A pallet truck's lift cylinder stands on a cross pin held by two of these ribs, one each side, behind the frame's bulkhead. Positions are (y, z) in mm: y rearward from the steering axis, z from the floor.
- Bulkhead: rear face at y 147. Between the ribs it has a slot from z 260 to 556.
- Pin: Ø20 at (174, 290), in line through both ribs.
- Hose end: leaves the cylinder sideways at (174, 328), with a 19 mm hexagon that must pass through one rib.
- Load: 32 kN downward at the relief valve, shared by two.
- Room: a moving plate comes as near as y 213.
- 600 a year.

Each rib takes 16 kN, 27 mm out from the bulkhead. I cut it by laser from 15 mm S355 and weld it on. On the 20 mm pin that is 16,000 / (20 × 15) = 53 MPa.

The foot is 290 mm long, from z 245 to 535. It spreads the moment over a long weld and stiffens the bulkhead beside its slot. The rib is 53 deep round the pin, which leaves 13 mm to the moving plate, and tapers to 16 towards the top, where little load is left. About 26 mm of metal lies under the pin, on the side that is pressed.

A 27 mm hole lets the hose end's hexagon through, 22 across its corners. The pin hole is drilled and reamed in line with its partner after welding, because welding would pull two finished holes out of line.

The part in FreeCAD (millimetres):

```python
"""Ram rib."""

import FreeCAD as App
import Part
from FreeCAD import Vector

SIDES = (-1, 1)
BULKHEAD_Y = 132
BULKHEAD_T = 15
BULKHEAD_REAR = BULKHEAD_Y + BULKHEAD_T
PIN_D = 20
CHEEK = 15
RAM_Y = 174
RAM_FOOT = 290
PORT_Z = 328
LEAD_IN = 0.5
RIGHT = Vector(1, 0, 0)


def hole(shape, places, way, d, long):
    for at in places:
        shape = shape.cut(Part.makeCylinder(d / 2, long, at, way))
    return shape


def bored(shape, places, way, d, long):
    """A through hole that fits, with a lead-in at each end."""
    shape = hole(shape, places, way, d, long)
    for at in places:
        for k in SIDES:
            end = at + way * long if k < 0 else at
            shape = shape.cut(Part.makeCone(d / 2 + LEAD_IN, d / 2, LEAD_IN, end, way * k))
    return shape


def side_plate(points, t):
    """A plate across x, about x = 0, from corners (y, z) or (y, z, radius)."""
    corners = [Vector(-t / 2, p[0], p[1]) for p in points]
    plate = Part.Face(Part.makePolygon(corners + corners[:1])).extrude(RIGHT * t)
    for y, z, *radius in points:
        if radius:
            edges = [e for e in plate.Edges if e.CenterOfMass.distanceToPoint(Vector(0, y, z)) < 0.001]
            plate = plate.makeFillet(radius[0], edges)
    return plate


def across(shape, points, d, wide):
    """Through holes along x at (y, z)."""
    return hole(shape, [Vector(-wide / 2, y, z) for y, z in points], RIGHT, d, wide)


def pin_holes(shape, points, d, wide):
    return bored(shape, [Vector(-wide / 2, y, z) for y, z in points], RIGHT, d, wide)


back = RAM_Y + 26
rib = side_plate([
    (BULKHEAD_REAR, RAM_FOOT - 45),
    (back, RAM_FOOT - 28, 15),
    (back, PORT_Z + 32, 40),
    (BULKHEAD_REAR + 16, 535, 6),
    (BULKHEAD_REAR, 535),
], CHEEK)
rib = pin_holes(rib, [(RAM_Y, RAM_FOOT)], PIN_D, CHEEK)
rib = across(rib, [(RAM_Y, PORT_Z)], 27, CHEEK)

result = rib
Part.show(result)
```
